This piece closes the rear of a 60 mm square servo motor: it joins the housing (end face at 0, bore 54 mm, M3 tie screws at x ±26.5, y ±15.2, 2 mm dowel at 15.2, 26.5) to a cover 12 mm behind, also of 54 mm bore, with M3 screws at (14.3, 27), (−15.2, 26.5) and (±15.2, −26.5). It carries a 10 × 26 × 8 bearing, 0.5 to 8.5 mm behind the face, that must slide against a 1 mm wave washer under 294 N of radial load; in front a 48.85 mm brake of 1.7 N m, with M2.5 screws at 21.6 mm radius, 0, 120 and 240 degrees, and a dowel at (10.5, 18); and behind a 48.96 mm resolver flange, with M3 screws at 21.3 mm radius, 90 and 270 degrees. The corners must leave 5.5 mm free round the axes of the motor's four mounting screws, 49 mm apart in a square, for the screws and their key. Both joints must keep out dust and splashes at 100 °C, and 8,000 are needed a year.

Three round parts must share one axis, on a piece with pockets and odd corners. I die-cast it in A380 and turn only the seats, pilots and joints.

Each joint gets a 53.95 mm spigot, 4 mm long, with a groove of 52.1 mm for a 1.2 mm O-ring; in the 54 mm bore the cord is squeezed by 0.25 mm. Inside, the spigots are bored to 49 mm and centre brake and resolver. The bearing's seat is 26.02 mm, so that the outer ring can slide, and its floor leaves the washer its 1 mm.

Pockets from the rear leave a 3.5 mm web, a boss round the bearing and a 6 mm rib for each resolver screw. The brake's screws come from the rear through 5.56 mm counterbores, with 3.2 mm of metal under their heads. The tie screws' seats are sunk 3.5 mm, so 3 mm heads stay below the cover's joint.

CAD program (build123d, mm):

```python
"""Rear shield. z = 0 is the cover's joint, and z runs forward to the housing's end face at z = 12."""

from math import cos, radians, sin, tan
from build123d import *

SHIELD_L = 12
SIDE, FLUTE_R, EDGE_R = 60, 5.5, 1.2
TIE_X = 26.5
TIE_Y = 15.2
TIE_SEAT = 3.5
NOTCH_R = 3
TIES = [(i * TIE_X, j * TIE_Y) for i in (1, -1) for j in (1, -1)]
COVER_SCREWS = [(14.3, 27), *[(y, x) for x, y in TIES[1:]]]  # one stands out of the pattern, so that the cover fits one way only
DRAFT, CORE_DRAFT, STOCK, CAST_R, ROOT_R = 1.4, 3, 0.5, 1, 0.6  # die castings
WAIST_D, WAIST_W, WAIST_RIM = 57, 23, 2.5  # recesses that thin the castings between their bosses
LEAD_IN, BREAK = 0.5, 0.3
SPIGOT_D = 53.95
SPIGOT_BORE = 49
SPIGOT_L = 4
JOINT_GROOVE_D = 52.1
JOINT_GROOVE_AT = 1
JOINT_GROOVE_W = 1.6
DOWEL_MOUTH = 2.6
DOWEL_SEAT, DOWEL_HOLE = (1.98, 4.3), (2.15, 2.8)  # diameter and depth: reamed for the press, drilled for the piece that goes over it
DOWEL_AT, BRAKE_DOWEL_AT = (TIE_Y, TIE_X), (10.5, 18)
MOUNT_PITCH = 49
COVER_TAP = (3, 0.5, 6, 7.5)
RESOLVER_TAP = (3, 0.5, 7, 8.5)
CLEAR = {2.5: 2.9, 3: 3.4, 4: 4.5}
REAR_SEAT = 26.02
REAR_SEAT_FLOOR = 2.5
SHIELD_BORE = 20
SHIELD_WEB, SHIELD_BOSS_D, RIB_W, SPOT_D, SPOT_Z = 3.5, 32, 6, 5.56, 8.8  # the counterbores are DIN 974's for M2.5
BRAKE_ANGLES = (0, 120, 240)
BRAKE_MOUNT_R = 21.6
RESOLVER_SCREW_R = 21.3
RESOLVER_ANGLES = (90, 270)
BASE = (Align.CENTER, Align.CENTER, Align.MIN)


def polar(r, angle):
    return r * cos(radians(angle)), r * sin(radians(angle))


def turned_by(corners, angle):
    """Corners (x, y, radius), turned about the origin."""
    c, s = polar(1, angle)
    return [(x * c - y * s, x * s + y * c, *rest) for x, y, *rest in corners]


def outline(corners, plane=Plane.XY):
    """A sketch through corners (x, y) or (x, y, radius)."""
    with BuildSketch(plane) as sketch:
        Polygon(*[corner[:2] for corner in corners])
        for x, y, *radius in corners:
            if radius and radius[0]:
                fillet(sketch.vertices().sort_by_distance((x, y, 0))[0], radius[0])
    return sketch.sketch


def section(corners):
    """Half a section about z, through corners (r, z)."""
    return outline(corners, Plane.XZ)


def body_corners():
    """The body's section: a square whose corners are fluted for the mounting screws and their key."""
    s, f = SIDE / 2, MOUNT_PITCH / 2 - FLUTE_R
    return [c for k in range(4) for c in turned_by([(s, f, EDGE_R), (f, f, FLUTE_R), (f, s, EDGE_R)], 90 * k)]


def spigot(z, way):
    """A spigot's outside with its O-ring groove, from its root at z to its tip."""
    r, a, b = SPIGOT_D / 2, JOINT_GROOVE_AT, JOINT_GROOVE_AT + JOINT_GROOVE_W
    steps = [(r, 0), (r, a), (JOINT_GROOVE_D / 2, a), (JOINT_GROOVE_D / 2, b), (r, b), (r, SPIGOT_L - LEAD_IN), (r - BREAK, SPIGOT_L)]
    return [(x, z + way * h) for x, h in steps]


def tapped(tap):
    """A blind tapped hole, down from z = 0: thread, tap drill and point."""
    d, pitch, threaded, drilled = tap
    core = (d - pitch) / 2
    with BuildPart() as hole:
        revolve(section([(0, 0), (d / 2, 0), (d / 2, -threaded), (core, -threaded), (core, -drilled), (0, -drilled - core * tan(radians(20)))]), Axis.Z)
    return hole.part


def dowel_hole(d, depth):
    """A dowel's hole with its lead-in, down from z = 0."""
    with BuildPart() as hole:
        revolve(section([(0, 0), (DOWEL_MOUTH / 2, 0), (d / 2, (d - DOWEL_MOUTH) / 2), (d / 2, -depth), (0, -depth - d / 2 * tan(radians(20)))]), Axis.Z)
    return hole.part


def lean(height, draft=CORE_DRAFT):
    return height * tan(radians(draft))


def waists(z, count):
    """The recesses in a casting's sides, at their closed end."""
    with BuildSketch(Plane.XY.offset(z)) as sketch:
        with PolarLocations(SIDE / 2, count, 90):
            Rectangle(SIDE / 4, WAIST_W)
        Circle(WAIST_D / 2, mode=Mode.SUBTRACT)
        fillet(sketch.vertices(), CAST_R)
    return sketch.sketch


def floor_edges(casting, z):
    return [edge for face in casting.faces().filter_by(Plane.XY).filter_by_position(Axis.Z, z - 0.01, z + 0.01) for edge in face.edges()]


def shield_casting():
    """The rear shield as it leaves the die, parted at its front joint face."""
    top, tip, nose = SHIELD_L + STOCK, -SPIGOT_L - STOCK, SHIELD_L + SPIGOT_L + STOCK
    outer, mouth, web = SPIGOT_D / 2 + 0.3, SPIGOT_BORE / 2 - 0.3, SHIELD_L - SHIELD_WEB
    seat, floor, boss = REAR_SEAT / 2 - 0.3, REAR_SEAT_FLOOR + STOCK, SHIELD_BOSS_D / 2
    with BuildPart() as casting:
        extrude(outline(body_corners(), Plane.XY.offset(top)), amount=-top - STOCK, taper=DRAFT)
        with BuildSketch(Plane.XY.offset(TIE_SEAT)):
            with GridLocations(2 * (TIE_X - NOTCH_R + 6), 2 * (TIE_Y - NOTCH_R + 6), 2, 2):
                RectangleRounded(12, 12, NOTCH_R)
        extrude(amount=-TIE_SEAT - STOCK, taper=-DRAFT, mode=Mode.SUBTRACT)
        extrude(waists(SHIELD_L - WAIST_RIM, 2), amount=WAIST_RIM - top, taper=-DRAFT, mode=Mode.SUBTRACT)
        with Locations((0, 0, tip)):
            Cone(outer, outer + lean(SPIGOT_L, DRAFT), SPIGOT_L, align=BASE)
        with Locations((0, 0, top)):
            Cone(outer + lean(SPIGOT_L), outer, SPIGOT_L, align=BASE)
        fillet([edge for edge in floor_edges(casting, top) if edge.is_closed], ROOT_R)
        revolve(section([(0, nose), (mouth, nose), (mouth - lean(SPIGOT_L), top, ROOT_R), (seat, top), (seat - lean(top - floor), floor, CAST_R), (SHIELD_BORE / 2 - STOCK, floor),
                         (SHIELD_BORE / 2 - STOCK - lean(floor + STOCK), -STOCK), (mouth - lean(SPIGOT_L), -STOCK), (mouth, tip), (0, tip)]), Axis.Z, mode=Mode.SUBTRACT)
        # two pockets leave the bearing boss, the web and a rib for each resolver screw
        with BuildSketch(Plane.XY.offset(-STOCK)) as pockets:
            Circle(mouth - lean(SPIGOT_L) - 0.1)
            Circle(boss, mode=Mode.SUBTRACT)
            Rectangle(SIDE, RIB_W, RESOLVER_ANGLES[0], mode=Mode.SUBTRACT)
            fillet(pockets.vertices(), 2)
        extrude(amount=web + STOCK, taper=CORE_DRAFT, mode=Mode.SUBTRACT)
        fillet(floor_edges(casting, web), CAST_R)
    return casting.part


def shield_front_bore():
    """The brake's pilot and seat, and the bearing's seat, from the front."""
    s, r, nose = SPIGOT_BORE / 2, REAR_SEAT / 2, SHIELD_L + SPIGOT_L
    return [(s + BREAK, nose), (s, nose - BREAK), (s, SHIELD_L), (r + LEAD_IN, SHIELD_L), (r, SHIELD_L - LEAD_IN), (r, REAR_SEAT_FLOOR), (SHIELD_BORE / 2, REAR_SEAT_FLOOR), (SHIELD_BORE / 2, 0)]


def shield_rear_bore():
    """The resolver's pilot and seat, from the rear."""
    s = SPIGOT_BORE / 2
    return [(s + BREAK, -SPIGOT_L), (s, -SPIGOT_L + BREAK), (s, 0), (SHIELD_BORE / 2, 0)]


nose = SHIELD_L + SPIGOT_L
with BuildPart() as shield:
    add(shield_casting())
    split(bisect_by=Plane.XY.offset(nose), keep=Keep.BOTTOM)
    split(bisect_by=Plane.XY.offset(-SPIGOT_L), keep=Keep.TOP)
    revolve(section([(SIDE, 0), *spigot(0, -1), (SIDE, -SPIGOT_L)]), Axis.Z, mode=Mode.SUBTRACT)
    revolve(section([(SIDE, SHIELD_L), *spigot(SHIELD_L, 1), (SIDE, nose)]), Axis.Z, mode=Mode.SUBTRACT)
    revolve(section([(0, nose), *shield_front_bore(), *shield_rear_bore()[2::-1], (0, -SPIGOT_L)]), Axis.Z, mode=Mode.SUBTRACT)
    with Locations(*TIES):
        Hole(CLEAR[3] / 2)
    with Locations(*[(*polar(BRAKE_MOUNT_R, angle), 0) for angle in BRAKE_ANGLES]):
        Hole(CLEAR[2.5] / 2)
        Cylinder(SPOT_D / 2, SPOT_Z, align=BASE, mode=Mode.SUBTRACT)
    with Locations(*COVER_SCREWS):
        add(tapped(COVER_TAP), rotation=(180, 0, 0), mode=Mode.SUBTRACT)
    with Locations(*[polar(RESOLVER_SCREW_R, angle) for angle in RESOLVER_ANGLES]):
        add(tapped(RESOLVER_TAP), rotation=(180, 0, 0), mode=Mode.SUBTRACT)
    for at, sizes in ((DOWEL_AT, DOWEL_HOLE), (BRAKE_DOWEL_AT, DOWEL_SEAT)):
        with Locations((*at, SHIELD_L)):
            add(dowel_hole(*sizes), mode=Mode.SUBTRACT)

result = shield.part
```
